The cook sets each gas burner of an outdoor grill with one of these, six to a grill and 900 a year. It fits an 8 mm valve spindle with one flat, 6.5 mm across, with its corners rounded to 1.6 mm; the spindle's end is tapped M4, 13 mm deep, for an M4 x 20 countersunk screw. A steel panel stands 16 mm behind the spindle's end, and the knob is pushed in by 3 mm to start. Neighbouring spindles are 172 mm apart. A 4 mm mark for full flame lies on the panel, 36 mm from the axis, and must stay visible. The flat lies opposite the direction that has to be shown.

Wood stays comfortable to hold in front of a warm panel, so the knob is turned from ash and oiled.

- **Diameter:** 58 mm gives a good grip and ends 5 mm short of the full-flame mark.
- **Depth on the spindle:** a D-shaped pocket takes 11 mm of it. This leaves 5 mm to the panel, and 2 mm when pushed in.
- **Pocket:** 0.05 mm of play all round, with corners of 1.65 mm that a 3 mm cutter can mill.
- **Screw:** the knob is 22 mm thick, so the screw passes 11 mm of wood and holds 9 mm in the spindle. Its head sinks into a countersink.
- **Pointer:** a dot, 9 mm wide and 2 mm deep, lies 18 mm from the axis opposite the flat. The front edge is rounded to 3 mm.

CAD program (FreeCAD, mm):

```python
"""Knob."""

import FreeCAD as App
import Part
from FreeCAD import Vector

KNOB_D = 58
KNOB_L = 22
KNOB_PLAY = 0.05
SPINDLE_IN = 11
SPINDLE_D = 8
SPINDLE_AF = 6.5
KNOB_R = 3
DOT_R = 18
DOT_D = 9
DOT_L = 2


def spindle(length, play=0):
    flat_y = -(SPINDLE_AF - SPINDLE_D / 2 + play)
    keep = Part.makeBox(
        2 * SPINDLE_D, SPINDLE_D, length, Vector(-SPINDLE_D, flat_y, 0)
    )
    shaft = Part.makeCylinder(SPINDLE_D / 2 + play, length)
    shaft = shaft.common(keep).removeSplitter()
    # upright edges on either side of the flat
    corners = [
        e
        for e in shaft.Edges
        if abs(e.CenterOfMass.y - flat_y) < 1e-4
        and abs(e.CenterOfMass.z - length / 2) < 1e-4
    ]
    return shaft.makeFillet(1.6 + play, corners)


knob = Part.makeCylinder(KNOB_D / 2, KNOB_L)
rim = [e for e in knob.Edges if e.CenterOfMass.z > KNOB_L - 1e-4]
knob = knob.makeFillet(KNOB_R, rim)
knob = knob.cut(spindle(SPINDLE_IN, KNOB_PLAY))

# countersunk screw hole
screw_hole = Part.makeCylinder(4.5 / 2, KNOB_L)
countersink = Part.makeCone(0, 9 / 2, 9 / 2, Vector(0, 0, KNOB_L - 9 / 2))
knob = knob.cut(screw_hole.fuse(countersink))

# pointer dot
dot = Part.makeCylinder(DOT_D / 2, DOT_L, Vector(0, DOT_R, KNOB_L - DOT_L))
knob = knob.cut(dot)

result = knob.removeSplitter()
Part.show(result)
```
